The base of a small school conveyor is two plastic plates, each 2.5 mm thick, butted edge to edge. This part holds them together from below.

1. Two of them bridge the joint side by side. Each takes one 2 mm screw in either plate, the screws 16 mm apart.
2. A third lies under one plate alone and takes four screws, at the corners of a 20 by 5 mm rectangle.
3. The same part must serve all three places: 150,000 a year.
4. The table is 2.2 mm below the plates. Screw heads are 3.5 mm across and 1.4 mm high, and mustn't touch it.
5. When the conveyor is lifted by one end, the joint bends with about 18 N·mm, shared by the two strips.
6. Use is indoors, in children's hands.

Between plate and table there is 2.2 mm, and the screw head takes 1.4 of it. A 0.5 mm strip leaves 0.3 mm of air. Plastic that thin would be about ninety times as limp as steel, so I stamp the strip from DC01.

It is 32 by 9 mm. At a 2.2 mm hole 6.8 mm of width remains, and 9 N·mm ÷ (6.8 × 0.5² ÷ 6) gives 32 MPa, far below yield. Holes at ±8 mm serve the joint and four at (±10, ±2.5) serve the single plate, so one part does both jobs. Five more holes lie along the middle line.

The ends taper and have round corners. Tumbling takes off the burrs for children's fingers, and zinc plating protects the cut edges.

The model, in FreeCAD:

```python
"""Joining strip."""

import math

import FreeCAD as App
import Part
from FreeCAD import Vector

CLEAR_D = 2.2
GRID = 5
STRIP_L, STRIP_W, STRIP_T = 32, 9, 0.5
STRIP_SHOULDER, STRIP_TIP_W = 11.5, 3.4
STRIP_SPAN, STRIP_PAIRS, STRIP_ENDS = 16, 4 * GRID, 27  # hole spacings
SIDES = (-1, 1)
STRIP_HALF = [(STRIP_SHOULDER, -STRIP_W / 2, 3), (STRIP_L / 2, -STRIP_TIP_W / 2, 1.5), (STRIP_L / 2, STRIP_TIP_W / 2, 1.5), (STRIP_SHOULDER, STRIP_W / 2, 3)]
STRIP_OUTLINE = STRIP_HALF + [(-x, -y, r) for x, y, r in STRIP_HALF]
STRIP_HOLES = [(k * STRIP_SPAN / 4, 0) for k in range(-2, 3)] + [(side * STRIP_ENDS / 2, 0) for side in SIDES]
STRIP_HOLES += [(u * STRIP_PAIRS / 2, v * GRID / 2) for u in SIDES for v in SIDES]


def rounded_outline(corners):
    """A face through corners (x, y, radius)."""
    points = [Vector(x, y, 0) for x, y, radius in corners]
    arcs = []
    for i, (x, y, radius) in enumerate(corners):
        point = points[i]
        back = (points[i - 1] - point).normalize()
        ahead = (points[(i + 1) % len(points)] - point).normalize()
        half = back.getAngle(ahead) / 2
        setback = radius / math.tan(half)
        inward = (back + ahead).normalize()
        middle = point + inward * (radius / math.sin(half) - radius)
        arcs.append((point + back * setback, middle, point + ahead * setback))
    edges = []
    for i, (start, middle, end) in enumerate(arcs):
        edges.append(Part.Arc(start, middle, end).toShape())
        edges.append(Part.LineSegment(end, arcs[(i + 1) % len(arcs)][0]).toShape())
    return Part.Face(Part.Wire(edges))


strip = rounded_outline(STRIP_OUTLINE).extrude(Vector(0, 0, STRIP_T))
holes = [Part.makeCylinder(CLEAR_D / 2, STRIP_T + 2, Vector(x, y, -1)) for x, y in STRIP_HOLES]
strip = strip.cut(holes)

result = strip
Part.show(result)
```
